Flasks and dishes stand loose on the tray of an orbital shaker, and something must keep them from sliding and lift them off spilled liquid.

- The tray is a flat-bottomed metal pan, 287 mm wide and 331 mm long inside, with a 2.5 mm inside radius where floor meets rims.
- Four nuts stand 2 mm in from the side rims, 140 mm before and behind the middle. Their lowest point is 3.6 mm above the floor. Screws through them reach further in, 5.5 mm above the floor. The part must pass under both.
- Vessels are 64 to 131 mm across. Total load is up to 22.7 kg.
- At 150 rpm on a 19 mm circle, vessels feel 0.24 g sideways. The shaker reaches 400 rpm, where they would feel 1.7 g.
- It is peeled out by hand for washing, without glue or tools, and meets detergent and 70% ethanol.
- One per tray, 1,000 a year.

Grip, washing and ethanol point to rubber, and EPDM stands up to all three. I compression-mould it in one piece.

The sheet is 283 x 327 mm, so it has 4 mm of play and the rims hold it without glue. Moulded rubber needs that much: at a usual tolerance of 0.8% the mat can come out 2.6 mm too long, and at 40 °C it grows about 1 mm more than the tray. With a play of only 0.5 mm it could be 3.1 mm too long for the tray, and would bulge between the rims. A 1.5 mm chamfer round the underside lets it settle into the tray's bends. Midway between the rims, its lower edge clears them by 1 mm; at its longest the mat touches them by 0.1 mm, which the rubber takes up.

The top has 46 ribs running front to back, at a pitch of 6.2 mm. Even a 64 mm flask stands on about ten of them, and liquid drains into the valleys between. The ribs taper, so they leave the mould easily, and their tips are rounded to 1 mm.

The valleys are 1.8 mm thick and the ribs bring the height to about 3.8 mm, which passes under the screws. Both side edges end in a valley, so the rubber is at most 3.2 mm high under the nuts. Whether wet glass keeps the needed friction of 0.24 is to be tested. The 1.7 needed at 400 rpm is beyond any such mat, so above 150 rpm vessels must be clamped to the tray, and a label by the speed knob must say so.

The part in FreeCAD (millimetres):

```python
"""Mat."""

import math

import FreeCAD as App
import Part
from FreeCAD import Vector

TRAY_W = 292
TRAY_L = 336
TRAY_T = 2.5
MAT_T, MAT_PLAY, MAT_CHAMFER, RIB_H, RIBS = 1.8, 4, 1.5, 2.2, 46  # the rims hold the mat, with play for moulding and heat; its chamfer eases it into their bends
MAT_W, MAT_L = (size - 2 * TRAY_T - MAT_PLAY for size in (TRAY_W, TRAY_L))
RIB_R = 1


def point(x, z):
    """Point of the section, on the mat's front end."""
    return Vector(x, -MAT_L / 2, z)


slope = math.atan(RIB_H / (MAT_W / 2 / RIBS))
arc_x = RIB_R * math.sin(slope)
arc_z = MAT_T + RIB_H - RIB_R / math.cos(slope)  # centre height of the rounded crests

# Section: up the right side, over the ribs to the left, and back along the bottom
start = point(MAT_W / 2, 0)
last = point(MAT_W / 2, MAT_T)
edges = [Part.LineSegment(start, last).toShape()]
for k in range(1, 2 * RIBS, 2):
    x = MAT_W / 2 * (1 - k / RIBS)
    right = point(x + arc_x, arc_z + RIB_R * math.cos(slope))
    top = point(x, arc_z + RIB_R)
    left = point(x - arc_x, arc_z + RIB_R * math.cos(slope))
    valley = point(MAT_W / 2 * (1 - (k + 1) / RIBS), MAT_T)
    edges += [
        Part.LineSegment(last, right).toShape(),
        Part.Arc(right, top, left).toShape(),
        Part.LineSegment(left, valley).toShape(),
    ]
    last = valley
corner = point(-MAT_W / 2, 0)
edges += [Part.LineSegment(last, corner).toShape(), Part.LineSegment(corner, start).toShape()]

mat = Part.Face(Part.Wire(edges)).extrude(Vector(0, MAT_L, 0))
mat = mat.makeChamfer(MAT_CHAMFER, [e for e in mat.Edges if abs(e.CenterOfMass.z) < 0.01])

result = mat
Part.show(result)
```
